Datum: aircraft centre, x across, y toward the tail, mm.
- Job: shield and insulate the underside of a quadcopter's main circuit board, which is also its floor.
- Board outline: half-width 27 for y within ±38, 41.5 at ±49 and 38.5 at ±77; rear edge at y = 88. Behind it two tongues, 3 wide at x = ±3.7, run to y = 92 and carry the tail light's two poles.
- Eight M2.5 arm screws pass at (±23.8, ±57.2) and (±29.8, ±46.8).
- Eight 2.95 mm locating pegs come through the board at (±31.4, ±62.0) and (±37.8, ±51.0), reaching 1.2 below it.
- Four 2.2 mm screws pass at (±20.4, 25) and (±20.4, 67.5).
- Live power pins end 0.7 below the board at (-30.9, 76) and (-23.7, 76); two solder tabs do so at (-34.1, 82) and (-20.6, 82).
- Two nose tabs, 1.5 thick, lie under the board at x = ±8.9 to ±15.7, forward of y = -93.4.
- Ground: 11.9 below the board; wet grass, stones.
- 30,000 a year.

The sheet has to insulate live copper and take scrapes, so it is phenolic laminate, routed flat. At 1.5 mm it is as thick as the nose tabs and lies level with them, 10.4 mm off the ground.

Its outline follows the board's flanks. At the front it steps back to y = -92.8 to clear the tabs, and a tongue 16.4 mm wide runs forward between them. So the sheet does not insulate the whole underside: it leaves the board uncovered around the nose tabs, and the tail light's tongues stand out behind it. The board must have no copper on its underside forward of y = -92.8, and the tongues and their solder joints need a coat of insulating varnish.

Only screws and pegs pass right through. The peg holes are 3 mm for 2.95 mm pegs, so the sheet helps to locate the arms; the M2.5 screws have 2.7 mm holes. Under the power joints the sheet stays closed. Blind pockets 1 mm deep, 5.5 mm wide for the pins and 3.6 mm for the tabs, take the 0.7 mm ends and leave 0.5 mm of insulation beneath. Open holes there would expose the battery's poles to wet grass.

The part in build123d (millimetres):

```python
"""Belly plate."""

import math
from build123d import *

MOTOR_X = 103
MOTOR_Y = 96
SWEEP = 30  # arms, from the cross axis
CORNERS = {"front left": (1, -1), "front right": (-1, -1), "rear right": (-1, 1), "rear left": (1, 1)}
BELLY_T = 1.5
M25_CLEAR = 2.7
PEG_X = -79
PEG_Y = 6.4
PEG_HOLE = 3
POST_X = -88
POST_Y = 6
FLOOR_REAR = 88
FLOOR_SIDE = [(22, -92, 18), (33.5, -86.5, 1), (38.5, -77, 2), (41.5, -49, 3), (27, -38, 5), (27, 38, 5), (41.5, 49, 3), (38.5, 77, 2), (37, FLOOR_REAR, 2)]
BELLY_OUTLINE = [(8.2, -103.2, 0.6), (8.2, -92.8, 1.2), (21, -92.8, 1), *FLOOR_SIDE[1:]]
PIN_POCKET, TAB_POCKET, POCKET_DEPTH = 5.5, 3.6, 1  # blind, under the power socket's joints
XT60_AT = (-27.3, 76)
XT60_PINS = 7.2
XT60_TABS = (13.5, 6)
TRAY_SCREWS = [(x, y) for x in (-20.4, 20.4) for y in (25, 67.5)]
TRAY_SCREW_CLEAR = 2.4
DOWN = (Align.CENTER, Align.CENTER, Align.MAX)


def tan(degrees):
    return math.tan(math.radians(degrees))


def flipped(corners):
    return [(-x, y, r) for x, y, r in reversed(corners)]


def both_sides(half):
    return half + flipped([c for c in half if c[0]])


def around(corners):
    return zip(corners[-1:] + corners, corners, corners[1:] + corners[:1])


def turns(corners):
    """Start, middle and end of the arc at each corner."""
    arcs = []
    for before, (x, y, radius), after in around(corners):
        tip = Vector(x, y)
        a, b = (Vector(*before[:2]) - tip).normalized(), (Vector(*after[:2]) - tip).normalized()
        half = math.radians(a.get_angle(b)) / 2
        reach = radius / math.tan(half)
        arcs.append((tip + a * reach, tip + (a + b).normalized() * (radius / math.sin(half) - radius), tip + b * reach))
    return arcs


def rounded(corners):
    """The face inside a list of corners (x, y, radius)."""
    ends = turns(corners)
    arcs = [Edge.make_three_point_arc(*turn) for turn, corner in zip(ends, corners) if corner[2]]
    face = Face(Wire(arcs + [Edge.make_line(one[2], two[0]) for _, one, two in around(ends)]))
    return face if face.normal_at().Z > 0 else -face


def arm_place(corner):
    sx, sy = CORNERS[corner]
    return Location((sx * MOTOR_X, sy * MOTOR_Y, 0), (0, 0, math.degrees(math.atan2(sy * tan(SWEEP), sx))))


POSTS = [(POST_X, y) for y in (-POST_Y, POST_Y)]
PEGS = [(PEG_X, y) for y in (-PEG_Y, PEG_Y)]
ARM_SCREWS, ARM_PEGS = ([tuple((arm_place(c) * Pos(*p)).position)[:2] for c in CORNERS for p in places] for places in (POSTS, PEGS))
POWER_PINS = [(XT60_AT[0] + s * XT60_PINS / 2, XT60_AT[1]) for s in (-1, 1)]  # minus, plus
POWER_TABS = [(XT60_AT[0] + s * XT60_TABS[0] / 2, XT60_AT[1] + XT60_TABS[1]) for s in (-1, 1)]


def make_plate(outline, windows, holes, thickness, pockets=None):
    with BuildPart() as plate:
        with BuildSketch():
            add(rounded(outline))
            for window in windows:
                add(rounded(window), mode=Mode.SUBTRACT)
        extrude(amount=thickness)
        for d, places in holes.items():
            with Locations(places):
                Hole(d / 2)
        for d, places in (pockets or {}).items():
            with Locations([(x, y, thickness) for x, y in places]):
                Cylinder(d / 2, POCKET_DEPTH, align=DOWN, mode=Mode.SUBTRACT)
    return plate.part


def belly_plate_plan():
    """It insulates the board's underside, except around the two nose tabs and on the tail light's two tongues: only screws and pegs pass through it."""
    holes = {TRAY_SCREW_CLEAR: TRAY_SCREWS, M25_CLEAR: ARM_SCREWS, PEG_HOLE: ARM_PEGS}
    return both_sides(BELLY_OUTLINE), [], holes, BELLY_T, {PIN_POCKET: POWER_PINS, TAB_POCKET: POWER_TABS}


result = make_plate(*belly_plate_plan())
```
